The front half of a circuit breaker's case keeps hands off live metal at every handle position. Poles lie 35 mm apart. In mm, x runs from the load end, y from the centreline, z from the panel.

- Base, 152.4 × 104.9: joint at z 56.5, dipping to 51.2; tongues between poles reach 61.3; 3.5 mm screws at x 35.5 and 113, y ±17.5.
- M4 panel screws: x 19.05 and 133.35, y ±17.5.
- Handle: pivot x 68, z 41; swings 17° to the line end, 10.7° back. Grip 14 × 10.4; skirt radius 44, ±40°, 32.6 wide, narrowed to 22 from 10 mm on the load side of the pivot.
- Test button, Ø6 head, Ø4.4 stem: x 38, y 35.
- Mechanism frame, to be held down: x 46, y ±13.5, z 52.
- Crossbar, Ø10: x 61, z 28; its slots through the base's partitions are open to the front, and the cover shuts them.
- Vent baffles, 21 × 1.5: x 132.9, top z 76.1.
- M8 wire screws: 9.6 inside both ends.

Arc: 65 kA at 480 V. Yearly: 100,000.

People touch this part, so its openings come first. The handle's slot is 34.8 × 16.4 mm at the front. The roof behind it follows the skirt with 0.45 mm of room. The slot's ends lie about 19° and 25° from upright, so a skirt of 40° still overlaps them by about 4° at both ends of the swing. The heads of the case screws sit at least 13 mm down 7 mm bores, out of a finger's reach.

I compression mould it in BMC, which insulates and, as a thermoset, does not melt near the arc. Most of the front wall is 4.5 mm thick, and most walls have 0.5° of draft.

Grooves take the base's tongues with 0.45 mm of play, so beside the arcs and the mechanism, gas between poles must turn corners, except at the crossbar's slots: the two webs that shut them leave a straight gap of 0.25 to 0.3 mm on either side. Nearer the load end, from x 23 to 40, the tongues are as wide as the partitions, and a straight gap of 0.1 mm is left over them. Two ribs reach down to 0.1 mm above the mechanism's frame and stop it lifting. At both ends, a 4.5 mm roof shuts each terminal well toward the front. A 9.2 mm hole in it lets the M8 wire screw and its key through, but no finger. Without the roof a finger would get in: the wells are up to 27 mm wide, and the live screws lie only about 29 mm down. The wells stay open at the ends for the wires, and for the arc's gas, which blows out under the roof. A finger can still reach live metal there. So the cover alone does not keep hands off the terminals, and the panelboard's dead front must shut off both ends of the breaker before it is made live.

The part in CadQuery (millimetres):

```python
"""Cover."""

import cadquery as cq

HEIGHT, WIDTH, DEPTH = 152.4, 104.9, 85.9
PITCH = 35
POLES, PARTITIONS, SIDES = (-PITCH, 0, PITCH), (-PITCH / 2, PITCH / 2), (-1, 1)
DRAFT, WALL = 0.5, 4.5
SHOULDER = 80.8
JOINT, JOINT_MID, JOINT_LOW = 56.5, 54.2, 51.2
JOINT_LINE = [(43.6, JOINT), (48.8, JOINT_LOW), (70.8, JOINT_LOW), (71, JOINT_MID), (123, JOINT_MID), (125.7, JOINT)]
FRONT_START = 25.4
ESCUTCHEON, ESCUTCHEON_W, ESCUTCHEON_TOP = (49.2, 118.7), 48, 88.3
WELL_W, THROAT_W, WELL_DEPTH = 27, 18.8, 17  # terminal wells
TERMINAL_X, KEY_HOLE_D = 9.6, 9.2  # holes in the wells' roofs pass an M8 wire screw and its key, but no finger
MOUNTS, MOUNT_D = (19.05, 133.35), 5  # M4 or No. 8 panel screws on 35 x 114.3
GROOVE_W, GROOVE_DEPTH, NOTCH_W, NOTCH_FLOOR = 7.6, 2.7, 9, 73.5
GRIP_W = 14
CHAMBER, CHAMBER_W, NECK_W = (22.6, 95.3), 26, 19
BAY, BAY_W, SKIRT_ROOM = (40.3, CHAMBER[1]), 34, 106  # room for the mechanism and the handle
ARC_WALL = 2.2
WINDOW_W = 16
VENT_TOP = 73.5
BAFFLE_X = 19.5
BAFFLE_W = 21
BAFFLE_T = 1.5
LAP_TOP, LAP_W, LAP_END, LAP_PLAY = 61.3, 2, 14.6, 0.45  # the base's walls rise into the cover
WEB_Y = (BAY_W / 2 + PITCH - CHAMBER_W / 2) / 2
COVER_SCREWS, COVER_SEAT = [(x, y) for x in (35.5, 113) for y in PARTITIONS], 70  # heads out of a finger's reach
LOOP_X = 98.2
CHUTE_X = 113.8
CHUTE_L = 24.4
YOKE_AT = cq.Vector(68, 41)
BAR_AT = cq.Vector(61, 28)
STEEL_T = 1.5
PLAY = 0.1
FRAME_Y = 12.7
HEEL_TOP = 52
BAR_D = 10
SKIRT_R = 44
LATCH_AT = cq.Vector(46, 44.5)
TRIP_AT = cq.Vector(26.5, 59)
PADDLE_T = 3.5
BUTTON_X, BUTTON_D, BUTTON_HEAD, BUTTON_GUIDE = 38, 4.4, 6, (66, 75)


def outline(corners):
    """A face from (x, y) or (x, y, radius) corners."""
    anticlockwise = sum(a[0] * b[1] - a[1] * b[0] for a, b in zip(corners, corners[1:] + corners[:1])) > 0
    points = [cq.Vector(c[0], c[1], 0) for c in (corners if anticlockwise else corners[::-1])]
    face = cq.Face.makeFromWires(cq.Wire.makePolygon(points, close=True))
    for x, y, radius in [c for c in corners if len(c) == 3]:
        corner = min(face.Vertices(), key=lambda v: (v.Center() - cq.Vector(x, y, 0)).Length)
        face = face.fillet2D(radius, [corner])
    return face


def both_sides(half):
    return half + [(x, -y, *r) for x, y, *r in reversed(half)]


def both_ends(half):
    return half + [(HEIGHT - x, y, *r) for x, y, *r in reversed(half)]


def oblong(x0, x1, width, y=0, *radius):
    return [(x, y + side * width / 2, *radius) for x, side in ((x0, -1), (x1, -1), (x1, 1), (x0, 1))]


def drafted(corners, z0, z1, draft=DRAFT):
    """Extrudes a plan from z0 to z1; it narrows on the way."""
    prism = cq.Workplane(obj=cq.Solid.extrudeLinear(outline(corners), cq.Vector(0, 0, abs(z1 - z0)), draft))
    return (prism if z1 > z0 else prism.mirror("XY")).translate((0, 0, z0))


def across(corners, width):
    """Extrudes a side view (x, z) to a width centred on y = 0."""
    prism = cq.Workplane(obj=cq.Solid.extrudeLinear(outline(corners), cq.Vector(0, 0, width)))
    return prism.rotate((0, 0, 0), (1, 0, 0), 90).translate((0, width / 2, 0))


def cone(bottom, top, z0, z1):
    """An upright cone from z0 to z1 with these end radii."""
    return cq.Workplane(obj=cq.Solid.makeCone(bottom, top, z1 - z0, cq.Vector(0, 0, z0)))


def repeated(body, places):
    """Copies of a body at points or locations."""
    return cq.Workplane("XY").pushPoints(places).eachpoint(lambda loc: body.val().moved(loc))


def case_block(joint, face):
    """The block from the joint to the front or rear face, with two grooves in each side."""
    groove = drafted(oblong(-GROOVE_W / 2, GROOVE_W / 2, 2 * GROOVE_DEPTH, 0, 1.2), face, joint)
    return drafted(oblong(0, HEIGHT, WIDTH, 0, 3), joint, face).cut(
        repeated(groove, [(x, side * WIDTH / 2) for x in MOUNTS for side in SIDES])
    )


WELL = both_sides([(-2, WELL_W / 2), (7, WELL_W / 2, 2), (11, THROAT_W / 2, 2), (WELL_DEPTH, THROAT_W / 2)])
WINDOW = oblong(BAFFLE_X - 4, BAFFLE_X + 4, WINDOW_W)
BAFFLE_SLOT = oblong(BAFFLE_X - BAFFLE_T / 2 - 0.4, BAFFLE_X + BAFFLE_T / 2 + 0.4, BAFFLE_W + 1)


def at_terminals(plan, z0, z1, ends=(0, HEIGHT)):
    """Repeats a drafted plan of the middle load terminal on each pole at these ends."""
    places = [cq.Location((end, y, 0), (0, 0, 1), 180 if end else 0) for end in ends for y in POLES]
    return repeated(drafted(plan, z0, z1), places)


def laps(play, top):
    """Tongues along both partitions, full width round the screws, and along the outer walls beside the arcs."""
    near, far, wall = CHAMBER_W / 2 + PLAY - play, PITCH - CHAMBER_W / 2 - PLAY + play, PITCH + CHAMBER_W / 2 + PLAY
    start, bay_start, bay_end, thin = LAP_END - play, BAY[0] - PLAY + play, SKIRT_ROOM + ARC_WALL - play, LAP_W + 2 * play
    plan = [(start, far), (start, near), (bay_start, near), (bay_start, far - thin), (bay_end, far - thin), (bay_end, near),
            (HEIGHT - start, near), (HEIGHT - start, far)]
    tongues = cq.Workplane("XY")
    for side in SIDES:
        tongues = tongues.union(drafted([(x, side * y) for x, y in plan], JOINT_LOW, top))
        tongues = tongues.union(
            drafted(oblong(LOOP_X - play, CHUTE_X + CHUTE_L / 2 + play, thin, side * (wall + LAP_W / 2)), JOINT_LOW, top)
        )
    return tongues


def cover_hollow():
    vault = (  # over the handle's skirt
        cq.Workplane("XZ", origin=(0, PITCH / 2, 0))
        .center(YOKE_AT.x, YOKE_AT.y)
        .circle(SKIRT_R + 0.45)
        .extrude(PITCH)
        .union(across(oblong(0, HEIGHT, 2 * (DEPTH - WALL)), PITCH))
        .intersect(drafted(oblong(BAY[0], SKIRT_ROOM, BAY_W, 0, 0.5), JOINT_LOW, DEPTH))
    )
    poles = [(0, y) for y in POLES]
    ceiling = [(0, JOINT_LOW), (0, SHOULDER - WALL), (FRONT_START + 3, SHOULDER - WALL), (FRONT_START + WALL, DEPTH - WALL)]
    return (
        cq.Workplane("XY")
        .union(repeated(drafted(oblong(TRIP_AT.x - PADDLE_T - 1, CHAMBER[1], CHAMBER_W, 0, 1), JOINT_LOW, DEPTH), poles))
        .union(repeated(drafted(oblong(CHAMBER[1] - 3, SKIRT_ROOM - 0.5, NECK_W, 0, 2), JOINT_LOW, DEPTH), poles))
        .union(repeated(drafted(oblong(SKIRT_ROOM + ARC_WALL, HEIGHT - CHAMBER[0], NECK_W, 0, 2), JOINT_LOW, DEPTH), poles))
        .intersect(across(both_ends(ceiling), WIDTH))
        .union(vault)
        .union(at_terminals(WINDOW, JOINT, VENT_TOP, [HEIGHT]))
        .union(at_terminals(BAFFLE_SLOT, JOINT, SHOULDER - WALL, [HEIGHT]))
        .cut(at_terminals(WELL, JOINT_LOW, SHOULDER - WALL, [HEIGHT]))
        .cut(repeated(cone(5.3, 5.6, LAP_TOP + PLAY, DEPTH + PLAY), COVER_SCREWS))
        .union(laps(LAP_PLAY, LAP_TOP + PLAY))
        .cut(cone(5.2, 5.5, BUTTON_GUIDE[0], DEPTH).translate((BUTTON_X, PITCH, 0)))
    )


front = both_ends([(0, JOINT), (0, SHOULDER, 2), (FRONT_START - 0.2, SHOULDER, 0.5), (FRONT_START, DEPTH, 0.5)])
cover = (
    case_block(JOINT_LOW, DEPTH)
    .cut(at_terminals(WELL, JOINT_LOW, SHOULDER - WALL))  # leaves a roof over each well
    .intersect(across(front + JOINT_LINE[::-1], WIDTH + 2))
    .union(drafted(oblong(*ESCUTCHEON, ESCUTCHEON_W, 0, 2), DEPTH, ESCUTCHEON_TOP, 10))
    .cut(cover_hollow())
    .cut(drafted(oblong(YOKE_AT.x - 15, YOKE_AT.x + 19.8, GRIP_W + 2.4, 0, 1.5), ESCUTCHEON_TOP, DEPTH - WALL, 7))
)
for side in SIDES:
    cover = (
        cover
        .union(drafted(oblong(LATCH_AT.x - 3, LATCH_AT.x + 3, 3.6, side * (FRAME_Y + STEEL_T / 2)),
                       DEPTH - WALL, HEEL_TOP + PLAY))  # holds the frame's heel down
        .union(drafted(oblong(BAY[0] - 1, LATCH_AT.x + 2.5, 6, side * (FRAME_Y + 2.8)), DEPTH - WALL, LAP_TOP + PLAY))
        .union(drafted(oblong(BAR_AT.x - BAR_D / 2 - 0.25, BAR_AT.x + BAR_D / 2 + 0.25, WALL, side * WEB_Y),
                       LAP_TOP + PLAY, BAR_AT.y + BAR_D / 2 + 0.2))  # shuts the crossbar's slot
    )

notch = drafted(oblong(-NOTCH_W / 2, NOTCH_W / 2, 7, 0, 1.5), SHOULDER, NOTCH_FLOOR)
mount_screws = [(x, y) for x in MOUNTS for y in PARTITIONS]
wire_screws = [(x, y) for x in (TERMINAL_X, HEIGHT - TERMINAL_X) for y in POLES]
cover = (
    cover
    .cut(repeated(notch, [(x + 0.4, side * WIDTH / 2) for x in MOUNTS for side in SIDES]))
    .cut(repeated(cone(KEY_HOLE_D / 2 - 0.2, KEY_HOLE_D / 2, JOINT, SHOULDER), wire_screws))
    .cut(repeated(cone(4.2, 4.3, NOTCH_FLOOR, SHOULDER), mount_screws))
    .cut(repeated(cone(MOUNT_D / 2 - 0.2, MOUNT_D / 2, JOINT, NOTCH_FLOOR), mount_screws))
    .cut(repeated(cone(3.5, 3.7, COVER_SEAT, ESCUTCHEON_TOP), COVER_SCREWS))
    .cut(repeated(cone(1.85, 2.15, JOINT_LOW, COVER_SEAT), COVER_SCREWS))
    .cut(cone(BUTTON_HEAD / 2 + 0.15, BUTTON_HEAD / 2 + 0.3, BUTTON_GUIDE[1], DEPTH).translate((BUTTON_X, PITCH, 0)))
    .cut(cq.Workplane("XY").center(BUTTON_X, PITCH).circle(BUTTON_D / 2 + 0.15).extrude(ESCUTCHEON_TOP))
)

result = cover
```
